A 36 kg spray drone stands on two of these landing legs, one at each side, and may touch down at 1 m/s; it must also stand on a 15° slope with its centre of mass up to 520 mm over the ground. Each leg hangs from two clamps with 18.3 mm bores, 34 mm long, in line 100 mm from the drone's centre plane and 463 mm over the ground, 85 mm to each side of the middle, each with a level M4 cross bolt. An 18 mm side bar that carries the tank is bolted between its uprights by M5 bolts, 268 mm over the ground, 191 mm from the centre plane and 280 mm to each side of the middle; each bolt screws into a cross dowel on the bar's axis, 19 mm in from the upright's axis. The tank between the legs is 352 mm wide and, with its filler, 471 mm long, the ground is wet and gritty, and 600 legs are needed a year.

One bent tube can be rail, uprights and skid together, without a weld to weaken it. I use 18 x 1.5 mm tube of 6061, about 2 m long. It is bent in the T4 temper, aged to T6 and powder coated.

All four bends have a 50 mm radius and lie in one plane, so the tube needs no turning between them. The plane leans out 25°, which puts the skid 311 mm from the centre plane, with 610 mm flat on the ground. The drone then tips only beyond atan(305 / 520) = 30°. The rail is open in the middle, and each end stops 4 mm past its clamp.

Landing spreads the legs sideways. The side bar's 5.5 mm holes are therefore drilled in the hoop's plane, where that bending is nil. I estimate 155 MPa at touchdown, and 230 MPa if the skids slide freely, against 240 MPa of yield. That is close, and has to be tested.

The model, in FreeCAD:

```python
"""Hoop, drawn flat in its own plane, which leans out on the drone.

The origin is on the rail's axis, midway between the clamps; x runs along the rail, and y up the slope, away from the skid.
"""

import math
import FreeCAD as App
import Part
from FreeCAD import Vector

CLEAR = {3: 3.4, 4: 4.5, 5: 5.5, 6: 6.6}
LEG_D, LEG_WALL, LEG_BEND = 18, 1.5, 50
RAIL_X, RAIL_Z, RAIL_Y, RAIL_END, SKID_X, SKID_Y = 100, 463, 210, 64, 311, 374
LEG_DROP = math.hypot(SKID_X - RAIL_X, RAIL_Z - LEG_D / 2)
LEG_LEAN = math.degrees(math.asin((SKID_X - RAIL_X) / LEG_DROP))
LEG_RAKE = math.degrees(math.atan2(SKID_Y - RAIL_Y, LEG_DROP))
BAR_Z = 268
BAR_DROP = (RAIL_Z - BAR_Z) / math.cos(math.radians(LEG_LEAN))
BAR_Y = RAIL_Y + BAR_DROP * math.tan(math.radians(LEG_RAKE))
LEG_SOCKET_Y = 85
BAR_NUT_IN = 19
BAR_NUT_REACH = BAR_NUT_IN * math.cos(math.radians(LEG_RAKE))


def bar_joints():
    """About the side bar's middle: each origin is a cross dowel's centre, and z runs along its bolt, toward the leg."""
    rake = math.radians(LEG_RAKE)
    return [
        App.Placement(
            Vector(s * (BAR_Y - BAR_NUT_IN), 0, 0),
            App.Rotation(Vector(0, 0, 1), Vector(s * math.cos(rake), math.sin(rake), 0)),
        )
        for s in (1, -1)
    ]


def fillet_polyline(points, radius):
    """A wire through the points, with an arc at each inner corner."""
    edges = []
    start = points[0]
    for before, corner, after in zip(points, points[1:], points[2:]):
        u = (corner - before).normalize()
        v = (after - corner).normalize()
        half = u.getAngle(v) / 2
        inward = (v - u).normalize()
        arc_start = corner - u * (radius * math.tan(half))
        arc_mid = corner + inward * (radius / math.cos(half) - radius)
        arc_end = corner + v * (radius * math.tan(half))
        edges.append(Part.LineSegment(start, arc_start).toShape())
        edges.append(Part.Arc(arc_start, arc_mid, arc_end).toShape())
        start = arc_end
    edges.append(Part.LineSegment(start, points[-1]).toShape())
    return Part.Wire(edges)


def sweep_circle(path, radius):
    circle = Part.Circle(Vector(RAIL_END, 0, 0), Vector(1, 0, 0), radius)
    return path.makePipeShell([Part.Wire([circle.toShape()])], True, False)


path = fillet_polyline(
    [
        Vector(RAIL_END, 0, 0),
        Vector(RAIL_Y, 0, 0),
        Vector(SKID_Y, -LEG_DROP, 0),
        Vector(-SKID_Y, -LEG_DROP, 0),
        Vector(-RAIL_Y, 0, 0),
        Vector(-RAIL_END, 0, 0),
    ],
    LEG_BEND,
)
hoop = sweep_circle(path, LEG_D / 2).cut(sweep_circle(path, LEG_D / 2 - LEG_WALL))

lean = App.Rotation(Vector(1, 0, 0), LEG_LEAN)
for s in (1, -1):
    hole = Part.makeCylinder(CLEAR[4] / 2, 2 * LEG_D, Vector(0, 0, -LEG_D))
    hole = hole.transformed(App.Placement(Vector(s * LEG_SOCKET_Y, 0, 0), lean).toMatrix())
    hoop = hoop.cut(hole)

bar = App.Placement(Vector(0, -BAR_DROP, 0), App.Rotation())
for joint in bar_joints():
    hole = Part.makeCylinder(CLEAR[5] / 2, 2 * LEG_D, Vector(0, 0, BAR_NUT_REACH - LEG_D))
    hoop = hoop.cut(hole.transformed((bar * joint).toMatrix()))

result = hoop
Part.show(result)
```
